The deck of a toy rover carries the driver, a drill arm and the solar wings on the chassis. Datum: centre of the chassis's top face, z up, front toward −y, in mm.

1. It sits over a chassis collar 18 across and 3.7 high, with a slot along x, 2.2 wide and 2.6 deep. A hand screw clamps it: journal 12, flange 21 across, seated at z 18.
2. The driver's boots, 28 across, stand over that screw's head. He needs a backrest.
3. The arm turns at y −51 on a face at z 27. Its eye is 17 high and runs on a 16 × 1.5 O-ring. Its screw (thread 10 × 3, shoulder 8.5 under the flange) must not clamp it.
4. The wings clamp at y 50, z 31, over a collar 18 across and 3.7 high, with the same thread. Their base reaches forward to y 16.5, just behind the backrest.
5. Loads: 110 N down on the arm's seat or the floor; 0.8 N m on the screw.
6. 50,000 a year.

The arm's seat decides the structure: 110 N acts 40 mm ahead of the central eye.

- ABS, injection moulded as an open shell with 1.8 mm walls, drawn upward. Two slides form the scoops in its sides.
- Three ribs of 1.8 mm run from nose to eye. With the floor and sides they give 163 mm³, so the eye would see 4,400 / 163 = 27 MPa. Gussets 5.5 mm deep and 16 mm long bring that to about 15 MPa. The corner where the middle one meets the eye still needs a test.
- Two cross ribs bring the sides' load to the eye.
- The arm's post is 17 + 0.3 − 8.5 = 8.8 mm high. The screw's shoulder locks on it and leaves the arm 0.3 mm free. Two lips keep the O-ring on.
- Two ribs of 1.8 mm inside the eye drop into the collar's slot, so the deck can't turn.
- The driver's well is 28.4 mm across at the floor.

The part in CadQuery (millimetres):

```python
"""Deck. Its z is 60 at the chassis's top face, where the brief has z 0."""

import math
import cadquery as cq

SIDES = (1, -1)  # left, right
WALL = 1.8
DRAFT = 1
SLOPE = math.tan(math.radians(DRAFT))
PLAY = 0.2  # a side, in running fits
THROUGH = 200
JOURNAL_L = 8.5
JOURNAL_R = 6
MAJOR_R = 5
PITCH = 3
FLANK = 0.7  # rise of a flank for each mm of depth
NUT_R, NUT_CREST_R, NUT_CREST = MAJOR_R + PLAY, 4.25, 0.8
NUT_WRAP, NUT_Z = 340 / 360, -3  # a socket's thread is one moulded-in turn, this far under its face, in a bore that guides the screw
NUT_TUBE_D = 15
NUT_L = 9.5
BORE_R = JOURNAL_R + PLAY
EYE_R, EYE_H = 11, 17
COLLAR_D, COLLAR_BORE, COLLAR_H, COLLAR_FLOOR = 18, 14.5, 3.7, 1
RING_GROOVE = 2.1
SWIVEL_RING, SWIVEL_GAP, SWIVEL_FLOAT = 16, 1.25, 0.3
POST_R, POST_H, POST_NUT_Z = SWIVEL_RING / 2, EYE_H + SWIVEL_FLOAT - JOURNAL_L, 2
POST_LEDGE, LIP_OUT, LIP_H, LIP_ARC = 1.4, 0.85, 1.8, 34


def raised(point, height):
    """The point that lies this far above another."""
    return (point[0], point[1], point[2] + height)


def mirrored(*corners):
    """The corners of a right half, followed by those of the left."""
    return [*corners, *((-c[0], *c[1:]) for c in reversed(corners) if c[0])]


def figure(*corners):
    """A closed sketch through corners (x, y), or (x, y, radius) where they are rounded."""
    sketch = cq.Sketch().polygon([c[:2] for c in (*corners, corners[0])])
    for corner in corners:
        if len(corner) > 2:
            sketch = sketch.reset().vertices(cq.selectors.NearestToPointSelector(corner[:2])).fillet(corner[2])
    return sketch.reset()


def drafted(length, width, at, height, draft=0.6):
    """A rectangular rib, length by width at its foot, that stands on a point and widens as it rises."""
    growth = 2 * height * math.tan(math.radians(draft))
    return cq.Workplane("XY", origin=raised(at, height)).rect(length + growth, width + growth).extrude(-height, taper=draft)


def across(*corners, width=THROUGH):
    """Extrudes corners (y, z) evenly to both sides of the middle."""
    return cq.Workplane("YZ", origin=(-width / 2, 0, 0)).placeSketch(figure(*corners)).extrude(width)


def turned(*corners, at=(0, 0, 0), arc=360):
    """Revolves corners (radius, height) about the vertical through a point."""
    return cq.Workplane("XZ").placeSketch(figure(*corners)).revolve(arc, (0, 0, 0), (0, 1, 0)).translate(at)


def sector(*corners, arc, at, turn=0):
    """Revolves corners (radius, height) through an arc that lies evenly about a direction."""
    return turned(*corners, arc=arc).rotate((0, 0, 0), (0, 0, 1), turn - arc / 2).translate(at)


def post(at, d, length, draft=DRAFT):
    """A round post or hole, d across at its point, that narrows along its length; it widens with a negative draft."""
    return turned((0, 0), (d / 2, 0), (d / 2 - abs(length) * math.tan(math.radians(draft)), length), (0, length), at=at)


def ridge(root_r, crest_r, crest, start, turns, phase):
    """A length of thread about z; at angle 0 its middle lies at the phase, or whole pitches from it."""
    root = crest / 2 + FLANK * abs(crest_r - root_r)
    path = cq.Wire.makeHelix(PITCH, turns * PITCH, (root_r + crest_r) / 2, center=cq.Vector(0, 0, start))
    thread = (
        cq.Workplane("XZ")
        .polyline([(root_r, start - root), (crest_r, start - crest / 2), (crest_r, start + crest / 2), (root_r, start + root)])
        .close()
        .sweep(path, isFrenet=True)
    )
    return thread.rotate((0, 0, 0), (0, 0, 1), (start - phase) / PITCH * 360)


def nut_tube(face, length=NUT_L):
    """The tube of a socket, which is left standing in a hollow."""
    return post(raised(face, -length), NUT_TUBE_D - 0.3, length + 1, -2 * DRAFT)


def nut(body, middle):
    """A socket's bore and its turn of thread, which two straight core pins form between them."""
    for way in SIDES:
        body = body.cut(post(middle, 2 * NUT_R, way * (NUT_L + 2), -DRAFT))
    return body.union(ridge(NUT_R + 0.2, NUT_CREST_R, NUT_CREST, -NUT_WRAP * PITCH / 2, NUT_WRAP, 0).translate(middle))


def socket(body, face):
    """Collar that locates a module which is clamped, with the thread under it."""
    rim = COLLAR_BORE / 2
    body = body.union(turned((0, 0), (COLLAR_D / 2, 0), (COLLAR_D / 2 - 0.1, COLLAR_H, 0.5), (rim + 0.1, COLLAR_H, 0.5),
                             (rim, COLLAR_FLOOR), (0, COLLAR_FLOOR), at=face))
    return nut(body, raised(face, NUT_Z))


def lip_windows(face):
    """Windows through which the core forms the undersides of a post's lips."""
    top, outer = POST_LEDGE + RING_GROOVE, POST_R + LIP_OUT
    return [sector((POST_R - 0.15, -WALL - 0.2), (outer + 0.17, -WALL - 0.2), (outer + 0.1, top), (POST_R - 0.08, top), arc=LIP_ARC + 6,
                   at=face, turn=turn) for turn in (0, 180)]


def swivel_post(body, face):
    """Socket of a module that turns: seat of the ring, its two lips, and on top the seat of the screw's shoulder."""
    lip = POST_LEDGE + RING_GROOVE
    body = body.union(turned((0, 0), (POST_R + LIP_OUT - 0.05, 0), (POST_R + LIP_OUT - 0.1, POST_LEDGE), (POST_R, POST_LEDGE),
                             (POST_R - 0.1, POST_H - 0.8), (POST_R - 0.9, POST_H), (0, POST_H), at=face))
    for turn in (0, 180):
        body = body.union(sector((POST_R - 1, lip), (POST_R + LIP_OUT, lip), (POST_R + LIP_OUT - 0.02, lip + 0.8),
                                 (POST_R - 0.2, lip + LIP_H), (POST_R - 1, lip + LIP_H), arc=LIP_ARC, at=face, turn=turn))
    for window in lip_windows(face):
        body = body.cut(window)
    return nut(body, raised(face, POST_NUT_Z))


def eye_hollow(at, height=EYE_H):
    """Cores an eye from below, so that it drops over a collar or a post's ring, and a sleeve guides the screw."""
    mouth, roof, sleeve = POST_R + SWIVEL_GAP + 0.05, height - 2, height - 8
    return turned((0, 0), (mouth + 0.4, 0), (mouth - SLOPE, 1), (mouth - roof * SLOPE, roof), (BORE_R + 1.4, roof), (BORE_R + 1.3, sleeve),
                  (BORE_R + 0.1, sleeve), (BORE_R, height - 0.4), (BORE_R + 0.4, height), (0, height), at=at)


SPINE_TOP = 60
SOCKETS = (-50, 0, 50)
DECK_FLOOR = 78
STRINGER_X, STRINGER_T = 6, 1.2  # two ribs from the eye to the stern; the nose's outer two stand as far apart
RIB_W, RIB_H = 1.8, 2.4  # two ribs in the deck's eye clock it on the chassis's collar

DECK_W, DECK_KEEL, DECK_NOSE_Y, DECK_NOSE_R = 36, 69, -51, 12
NOSE_TOP, NOSE_UNDER, STERN_TOP, STERN_UNDER = 87, 80, 91, 84
BACK_Y, BACK_TOP, STAND_R = 3, 99, 14.5
RAMP = (-34, -25)
WING_Y = SOCKETS[-1]
DECK_UNDER = [(-THROUGH, NOSE_UNDER), (-37, NOSE_UNDER, 8), (-29, DECK_KEEL), (29, DECK_KEEL), (35, STERN_UNDER, 14), (THROUGH, STERN_UNDER),
              (THROUGH, 0), (-THROUGH, 0)]
SCOOP = [(6, DECK_KEEL + 4), (27.5, DECK_KEEL + 4), (33, STERN_UNDER + 2.5, 15), (45, STERN_UNDER + 2.5), (45, STERN_TOP - 1.8),
         (11, STERN_TOP - 1.8, 11)]
SCOOP_X = DECK_W / 2 - 1.8
NOSE_FACE, STERN_FACE = (0, DECK_NOSE_Y, NOSE_TOP), (0, WING_Y, STERN_TOP)
DECK_RIB_T, DECK_CROSS_Y = 1.8, 8  # three ribs carry the nose to the eye, and two across bring the sides' load there
GUSSET_L, GUSSET_H = 16, 5.5  # they deepen the nose's ribs at the eye


def deck_block(inset, height):
    """The deck's plan, drawn in by an inset and extruded with draft."""
    nose, half = DECK_NOSE_R - inset, DECK_W / 2 - inset
    stern = half - inset * 0.8
    plan = (
        figure(*mirrored((nose * 0.8, DECK_NOSE_Y - nose), (half, -27, 30), (half, BACK_Y), (stern, BACK_Y + 3), (stern, WING_Y - 3 - inset)))
        .push([(0, DECK_NOSE_Y - DECK_NOSE_R)])
        .rect(DECK_W, 2 * DECK_NOSE_R - 5, mode="s")
        .reset()
        .push([(0, DECK_NOSE_Y)])
        .circle(nose)
        .reset()
        .push([(0, WING_Y)])
        .circle(EYE_R + 0.3 - inset)
        .reset()
        .clean()
    )
    return cq.Workplane("XY", origin=(0, 0, DECK_KEEL - inset)).placeSketch(plan).extrude(height, taper=DRAFT)


top, root = BACK_TOP + 2, DECK_KEEL - 1
deck = (
    deck_block(0, BACK_TOP - DECK_KEEL)
    .cut(across(*DECK_UNDER))
    .cut(across((-THROUGH, NOSE_TOP), (RAMP[0], NOSE_TOP, 2), (RAMP[1], DECK_FLOOR, 2), (BACK_Y, DECK_FLOOR, 1.5), (BACK_Y + 0.4, top),
                (-THROUGH, top)))
    .cut(post((0, 0, DECK_FLOOR), 2 * STAND_R - 0.6, top - DECK_FLOOR, -0.6))
)

# only the backrest stands above the stern
deck = deck.cut(
    across((BACK_Y + 2.6, STERN_TOP), (THROUGH, STERN_TOP), (THROUGH, top), (BACK_Y + 2.4, top))
    .cut(post((0, 0, STERN_TOP), 2 * (STAND_R + WALL), top - STERN_TOP))
)

hollow = (
    deck_block(WALL, STERN_TOP - DECK_KEEL)
    .cut(across((-THROUGH, NOSE_TOP - WALL), (RAMP[0] - 0.8, NOSE_TOP - WALL), (RAMP[1] - 0.8, DECK_FLOOR - WALL, 3),
                (BACK_Y + 2, DECK_FLOOR - WALL), (BACK_Y + 2.3, top), (-THROUGH, top)))
    .cut(post((0, 0, DECK_FLOOR - WALL), 2 * (STAND_R + WALL) - 0.6, top - DECK_FLOOR, -0.6))
)
for face in (NOSE_FACE, STERN_FACE):
    hollow = hollow.cut(nut_tube(face))
for side in SIDES:
    hollow = hollow.cut(drafted(DECK_RIB_T, -DECK_NOSE_Y - 2, (side * STRINGER_X, DECK_NOSE_Y / 2, root), top - root))
hollow = hollow.cut(drafted(DECK_RIB_T, -DECK_NOSE_Y, (0, DECK_NOSE_Y / 2, root), top - root))
for side in SIDES:
    hollow = hollow.cut(drafted(STRINGER_T, WING_Y - 2, (side * STRINGER_X, WING_Y / 2, root), top - root))
for y in (-DECK_CROSS_Y, DECK_CROSS_Y):
    hollow = hollow.cut(drafted(DECK_W, DECK_RIB_T, (0, y, root), top - root))
deck = deck.cut(hollow)

gusset_t = DECK_RIB_T - 2 * GUSSET_H * math.tan(math.radians(0.6))  # at the free edge
for x in (-STRINGER_X, 0, STRINGER_X):
    start = -math.sqrt(EYE_R ** 2 - x ** 2)
    deck = deck.union(
        drafted(gusset_t, THROUGH, (x, 0, root - GUSSET_H), DECK_KEEL - root + GUSSET_H)
        .intersect(across((start + 2, DECK_KEEL), (start + 2, DECK_KEEL - GUSSET_H), (start, DECK_KEEL - GUSSET_H),
                          (start - GUSSET_L, DECK_KEEL)))
    )

deck = deck.union(post((0, 0, SPINE_TOP), 2 * EYE_R - 0.2, DECK_FLOOR - SPINE_TOP - 1, -DRAFT))
deck = deck.cut(eye_hollow((0, 0, SPINE_TOP), DECK_FLOOR - SPINE_TOP))
for side in SIDES:
    tip = (side * (COLLAR_D / 2 - 0.6), 0, SPINE_TOP + COLLAR_H - RIB_H)
    deck = deck.union(drafted(2.6, RIB_W, tip, DECK_FLOOR - 1 - tip[2]))
    deck = deck.cut(cq.Workplane("YZ", origin=(side * SCOOP_X, 0, 0)).placeSketch(figure(*SCOOP)).extrude(side * 5))
deck = swivel_post(deck, NOSE_FACE)
deck = socket(deck, STERN_FACE)

result = deck
```
